- Joins two 20 mm tubes that cross at right angles under a drone: payload rails or the spray lance on the cross tubes.
- Datum: midway between the two tube axes, which are 22 mm apart. The upper tube runs along y, the lower along x.
- Six in each aircraft, 720 a year.
- Worst load: someone leans on the lance's tip with 50 N, which puts about 290 N on one clamp. The jet pushes along the lance with 8 N.
- The lance comes off for transport, so the clamp must open and close often, quickly and with one key.
- Water, vibration.

Two separate pinch screws would double the work, so I look for one screw that shuts both bores. The block is square bar, 35 × 35 mm and 48 mm high, set 4 mm off the tubes' crossing. That leaves one thick corner clear of both tubes. An M5 × 45 runs down it at 15.5 mm from each axis, with 2.65 mm of metal between its hole and either bore.

Each bore has a 1.6 mm slit toward that corner, so the screw crosses both and draws them shut together. The thread lies below the lower slit, with 9 mm engaged.

The bores are 20.2 mm, each with a lead-in at one end. The lance goes in from the other end, led by the 0.5 mm chamfer on its own. On the closed sides 3.4 mm of wall is left to flex. 6061 is sawn, then slit and bored on the mill and anodised.

The part in CadQuery (millimetres):

```python
"""Cross clamp. One screw at the corner draws both slits shut: a tube along y above, one along x below."""

import cadquery as cq

CLEAR = {3: 3.4, 4: 4.5, 5: 5.5, 6: 6.6}  # clearance holes
LEAD_IN = 0.5
SLIT = 1.6
TUBE_D = 20
TUBE_SEAT = TUBE_D + 0.2
CLAMP_PITCH, CLAMP_W, CLAMP_H, CLAMP_R, CLAMP_OFF, CLAMP_SCREW = 22, 35, 48, 3, 4, 15.5

low, high = CLAMP_OFF - CLAMP_W / 2, CLAMP_OFF + CLAMP_W / 2

# the upper seat along y, with its lead-in and the slit towards +x
seat = (
    cq.Workplane("XY", origin=(0, 0, CLAMP_PITCH / 2))
    .polyline([
        (0, low),
        (TUBE_SEAT / 2, low),
        (TUBE_SEAT / 2, high - LEAD_IN),
        (TUBE_SEAT / 2 + LEAD_IN, high),
        (0, high),
    ])
    .close()
    .revolve(360, (0, 0), (0, 1))
)
slit = cq.Workplane("XY", origin=(CLAMP_W, 0, CLAMP_PITCH / 2)).box(2 * CLAMP_W, 2 * CLAMP_W, SLIT)

clamp = (
    cq.Workplane("XY", origin=(CLAMP_OFF, CLAMP_OFF, 0))
    .box(CLAMP_W, CLAMP_W, CLAMP_H)
    .edges("|Z")
    .fillet(CLAMP_R)
    .cut(seat)
    .cut(slit)
    # half a turn about the diagonal swaps x and y, and top and bottom
    .cut(seat.rotate((0, 0, 0), (1, 1, 0), 180))
    .cut(slit.rotate((0, 0, 0), (1, 1, 0), 180))
)

screw_at = (CLAMP_SCREW, CLAMP_SCREW, CLAMP_H / 2)
clamp = clamp.faces(">Z").workplane(origin=screw_at).hole(5)  # M5 below the lower slit
clamp = clamp.faces(">Z").workplane(origin=screw_at).hole(CLEAR[5], (CLAMP_H + CLAMP_PITCH) / 2)

result = clamp
```
